- A glowing blue band across a driverless cleaner's nose, so that people see it coming.
- Datum: centre of the band, 561 mm above the floor.
- It lies on the nose's outer skin. In plan that is a superellipse of exponent 2.35, 440 mm half width and 252 mm deep, leaning back slightly with height.
- The nose has a slot 758 mm wide and 14 mm high behind it.
- An LED strip, 10 mm high and 738 mm from side to side (about 775 mm along the curve), is stuck to its back and shines forward.
- Wiped with detergent, splashed, brushed by passing trolleys.
- Production: 300 a year.

The band has to follow a nose that curves in plan and also leans back, so a flat strip would not lie against it. I mould it to shape in acrylic, which passes light well and can be tinted blue.

It spans 788 mm from side to side and is 30 mm high with 9 mm corners. That laps the slot by 8 mm above and below and 15 mm at each end, enough for a continuous glue line that keeps water out. The back is offset 0.15 mm from the skin to leave room for the glue.

The wall is an even 2 mm, so the light looks even and the band stands little proud of the nose. There are no clips, ribs or holes. The whole front can be seen from straight ahead and the whole back from straight behind, so a plain two-part tool opens along the direction of travel without slides, which keeps it affordable at 300 a year.

CAD program (build123d, mm):

```python
"""Light diffuser. The origin is on the floor under the rear axle, with +x rearward and +z up; the band's centre lies at about x = -925, z = 561."""

import functools
import math
from bisect import bisect
from build123d import *

BOND = 0.1  # glue line
TAIL_IN = 6  # the tail is this much narrower a side than the flanks
BASE_ROWS = [(z, x, 252, 2.35, 440, 295, 110, 4) for z, x in ((90, -930), (200, -930), (280, -930), (360, -930), (440, -930), (520, -928), (630, -916))]
BASE_CREASES = [(-512, 0, -483, 8, -383, 8, -365, 0, -253, 0, -205, 8, -172, 8, -142, 0), (-511, 0, -480, 8, -374, 8, -352, 0, -246, 0, -197, 8, -152, 8, -123, 0),
                (-509, 0, -475, 8, -358, 8, -324, 0, -230, 0, -176, 8, -114, 8, -74, 0), (-503, 0, -465, 8, -332, 8, -289, 0, -197, 0, -132, 8, -42, 8, 12, 1),
                (-492, 0, -448, 8, -297, 8, -244, 0, -136, 0, -62, 7, 70, 7, 110, 5), (-474, 0, -421, 8, -249, 8, -187, 0, -45, 1, 34, 5, 125, 6, 150, 6),
                (-439, 0, -380, 8, -169, 8, -100, 0, 95, 4, 135, 5, 155, 5, 170, 6)]
STRIP_Z, STRIP_H, STRIP_Y, STRIP_T = 561, 30, 394, 2


def outline(points):
    """A flat face through corners (u, v) or (u, v, radius)."""
    corners, edges, ends = [Vector(p[0], p[1]) for p in points], [], []
    for k, (p, here) in enumerate(zip(points, corners)):
        back, ahead = (corners[k - 1] - here).normalized(), (corners[(k + 1) % len(points)] - here).normalized()
        radius, half = p[2] if len(p) > 2 else 0, math.acos(max(-1, min(1, back.dot(ahead)))) / 2
        run = radius / math.tan(half) if radius else 0
        ends.append((here + back * run, here + ahead * run, here + (back + ahead).normalized() * (radius / math.sin(half) - radius) if radius else None))
    for k, (start, end, middle) in enumerate(ends):
        if middle is not None:
            edges.append(Edge.make_three_point_arc(start, middle, end))
        if (ends[(k + 1) % len(ends)][0] - end).length > 1e-6:
            edges.append(Edge.make_line(end, ends[(k + 1) % len(ends)][0]))
    face = Face(Wire(edges))
    return face if face.normal_at().Z > 0 else Face(Wire([e.reversed() for e in edges[::-1]]))


def oblong(u, v, w, h, r=0):
    """A rectangle about (u, v) with round corners."""
    return outline([(u + a * w / 2, v + b * h / 2, r) for a, b in ((-1, -1), (1, -1), (1, 1), (-1, 1))])


def prism(face, plane, start, end):
    """The face, laid in the plane and extruded from start to end along its normal."""
    return Solid.extrude(plane.offset(start) * face, plane.z_dir * (end - start))


def slab(x=(-1500, 1500), y=(-1500, 1500), z=(-100, 1500)):
    return Solid.make_box(x[1] - x[0], y[1] - y[0], z[1] - z[0], Plane((x[0], y[0], z[0])))


def eased(rows, count):
    """Rows at even steps, on curves through the given ones that never overshoot."""
    steps = [math.hypot(b[0] - a[0], b[4] - a[4]) for a, b in zip(rows, rows[1:])]
    rates = [[(v - u) / h for u, v in zip(a, b)] for a, b, h in zip(rows, rows[1:], steps)]
    slopes = [rates[0], *([2 * p * q / (p + q) if p * q > 0 else 0 for p, q in zip(a, b)] for a, b in zip(rates, rates[1:])), rates[-1]]
    out = []
    for i in range(count):
        s, k = i * sum(steps) / (count - 1), 0
        while k < len(steps) - 1 and s > steps[k]:
            s, k = s - steps[k], k + 1
        t, h = s / steps[k], steps[k]
        out.append([(1 + 2 * t) * (1 - t) ** 2 * a + t * (1 - t) ** 2 * h * p + t * t * (3 - 2 * t) * b + t * t * (t - 1) * h * q
                    for a, b, p, q in zip(rows[k], rows[k + 1], slopes[k], slopes[k + 1])])
    return out


QUARTER = 12  # points along a quarter of the nose or the tail


def quarter(depth, width, fullness):
    """Points along a quarter of a superellipse, from its tip to its side."""
    fine = [(depth * math.cos(k * math.pi / 1600) ** (2 / fullness) if k < 800 else 0, width * math.sin(k * math.pi / 1600) ** (2 / fullness)) for k in range(801)]
    run = [0]
    for p, q in zip(fine, fine[1:]):
        run.append(run[-1] + math.hypot((q[0] - p[0]) * 1.8, q[1] - p[1]))
    spots = [(i := bisect(run, s := run[-1] * k / QUARTER) - 1, (s - run[i]) / (run[i + 1] - run[i])) for k in range(QUARTER)]
    return [tuple(u + (v - u) * f for u, v in zip(fine[i], fine[i + 1])) for i, f in spots] + [fine[-1]]


def ring(row):
    """The points of one level section: nose, left flank with its creases, tail, right flank."""
    z, nose, depth, fullness, width, tail, tail_depth, tail_fullness, *creases = row
    left = [(nose + depth - x, -y) for x, y in quarter(depth, width, fullness)] + [(x, sunk - width) for x, sunk in zip(creases[::2], creases[1::2])]
    left += [(tail - tail_depth + x, -y) for x, y in quarter(tail_depth, width - TAIL_IN, tail_fullness)[::-1]]
    return [Vector(x, y, z) for x, y in left + [(x, -y) for x, y in left[-2:0:-1]]]


def inward(net, depth, closed=True):
    """A net of points moved along its normals; the first and last row stay level."""
    out, last = [], len(net) - 1
    for i, row in enumerate(net):
        moved = []
        for j, p in enumerate(row):
            before, after = (row[j - 1], row[(j + 1) % len(row)]) if closed else (row[max(j - 1, 0)], row[min(j + 1, len(row) - 1)])
            along = sum((v.normalized() for v in (p - before, after - p) if v.length), Vector())
            moved.append(p - along.cross(net[min(i + 1, last)][j] - net[max(i - 1, 0)][j]).normalized() * depth)
        level = sum(p.Z for p in moved) / len(moved)
        out.append([Vector(p.X, p.Y, level) for p in moved] if i in (0, last) else moved)
    return out


def curve(points):
    return Edge.make_spline(points, parameters=list(range(len(points))))


def section(points):
    half = len(points) // 2
    left, right = points[QUARTER:half - QUARTER + 1], points[half + QUARTER:len(points) - QUARTER + 1]
    return Wire([curve(points[-QUARTER:] + points[:QUARTER + 1]), *(Edge.make_line(p, q) for p, q in zip(left, left[1:])),
                 curve(points[half - QUARTER:half + QUARTER + 1]), *(Edge.make_line(p, q) for p, q in zip(right, right[1:]))])


@functools.cache
def base_rows():
    return eased([a + b for a, b in zip(BASE_ROWS, BASE_CREASES)], 13)


@functools.cache
def base_body(depth=0):
    """The black lower body, depth under its skin."""
    return Solid.make_loft([section(r) for r in inward([ring(r) for r in base_rows()], depth)])


def from_front(face, back=-700):
    return prism(face, Plane.YZ, -1000, back)


def strip_outline():
    return oblong(0, STRIP_Z, 2 * STRIP_Y, STRIP_H, 9)


def diffuser_features():
    return dict(under=base_body(-1.5 * BOND) & slab((-960, -690), (-450, 450), (510, 610)), outer=[base_body(-STRIP_T - 1.5 * BOND) & from_front(strip_outline())], recesses=[])


def core_of(under, rooms, bosses):
    with BuildPart() as core:
        add(under)
        for room in rooms:
            add(room)
        for boss in bosses:
            add(boss, mode=Mode.SUBTRACT)
    return core.part


def moulded(under, outer, recesses, rooms=(), bosses=()):
    """A moulding: its outer bodies, less its recesses and windows, less the room behind it. under: the skin that its rim lies on."""
    with BuildPart() as piece:
        for body in outer:
            add(body)
        for recess in recesses:
            add(recess, mode=Mode.SUBTRACT)
        add(core_of(under, rooms, bosses), mode=Mode.SUBTRACT)
    return piece.part


result = moulded(**diffuser_features())
```
